The 5 litre spray tank of a drone is a hollow HDPE moulding without threads. It needs a threaded neck at its filler and another at its sump, the same piece for both: 800 a year.

- Tank: flat face, 2.5 mm wall, with a 50 mm round hole. The face is the datum.
- Cap: female M60x3 thread, 11 mm deep from its rim, then a plain bore of 56.6 mm. It closes on a flat ring seal, 50 x 57 mm, which must meet the neck 16 mm from the face. The closed cap's rim stands 2.1 mm off the face.
- At the sump a strainer and a switch go in through the neck with the cap. They reach 22.7 mm from the axis.
- The joint to the tank must stay tight for good against pesticides, and bear a cap done up hard by hand.

A joint that pesticides can't loosen is best made without glue or gasket, so the neck is HDPE like the tank and is spin-welded on. At 800 a year it is turned from tube and its thread is cut, which needs no mould.

The spigot is 50.2 mm across for the 50 mm hole, and the excess melts as the neck spins. Spigot and shoulder weld along 7.4 mm at the thread's crest and 5.6 mm at its root, which is 56.3 mm across: at least twice the tank's wall. To weld, the shoulder must melt down by about 0.5 mm, so it is turned 16.5 mm under the top: at 16 mm the top would end 15.5 mm from the face instead of 16. The spigot is turned 2 mm long, and ends flush with the inside of the tank's wall once the shoulder has melted down. A driver screwed onto the neck's own thread spins it, so it needs no extra grip.

The M60x3 thread runs up from the face. Above it the top 3 mm is turned down to 56 mm, which guides the cap on and fits its plain bore. That bore begins 13.1 mm from the face, and the neck widens toward its thread only from 13 mm down. Turned down over 2.6 mm, it would widen from 13.4 mm down and jam in the bore about 0.1 mm before the cap is home. The neck's own bore at the top is 52 mm, so the seal rests on a flat land 2 mm wide. Lower down it narrows to a 47 mm throat, which passes strainer and switch with 0.8 mm to spare and leaves the spigot 1.6 mm of wall.

The part in build123d (millimetres):

```python
"""Tank neck. Origin: on the tank's face. A driver screwed on its thread spins it in: spigot and shoulder weld over at least 5.6 mm, twice the wall."""

from build123d import *

TANK_WALL = 2.5
NECK_D = 60
NECK_H = 16
NECK_BORE = 52
NECK_PILOT, NECK_PILOT_H, NECK_HOLE, NECK_THROAT = 56, 3, 50, 47
NECK_MELT = 0.2                                 # the spigot is this tight, and melts into its hole
NECK_SINK = 0.5                                 # the shoulder is turned this much lower, and melts down to the tank's face


def turn(profile, axis=Axis.Z, mode=Mode.ADD):
    """Revolves (radius, length) points about the X or Z axis."""
    with BuildSketch(Plane.XZ if axis == Axis.Z else Plane.YX) as section:
        Polygon(*profile, align=None)
    revolve(section.sketch, axis, mode=mode)


def lathe_section(outside, inside):
    """Closes a turned piece's outer and inner contours, which both run the same way."""
    return [*outside, *reversed(inside)]


NECK_OUTSIDE = [(NECK_PILOT / 2, NECK_H), (NECK_PILOT / 2, NECK_H - NECK_PILOT_H), (NECK_D / 2, NECK_H - NECK_PILOT_H - 1), (NECK_D / 2, -NECK_SINK),
                ((NECK_HOLE + NECK_MELT) / 2, -NECK_SINK), ((NECK_HOLE + NECK_MELT) / 2, -TANK_WALL)]
NECK_INSIDE = [(NECK_BORE / 2, NECK_H), (NECK_BORE / 2, 5), (NECK_THROAT / 2, 2.5), (NECK_THROAT / 2, -TANK_WALL)]

with BuildPart() as neck:
    turn(lathe_section(NECK_OUTSIDE, NECK_INSIDE))

result = neck.part
```
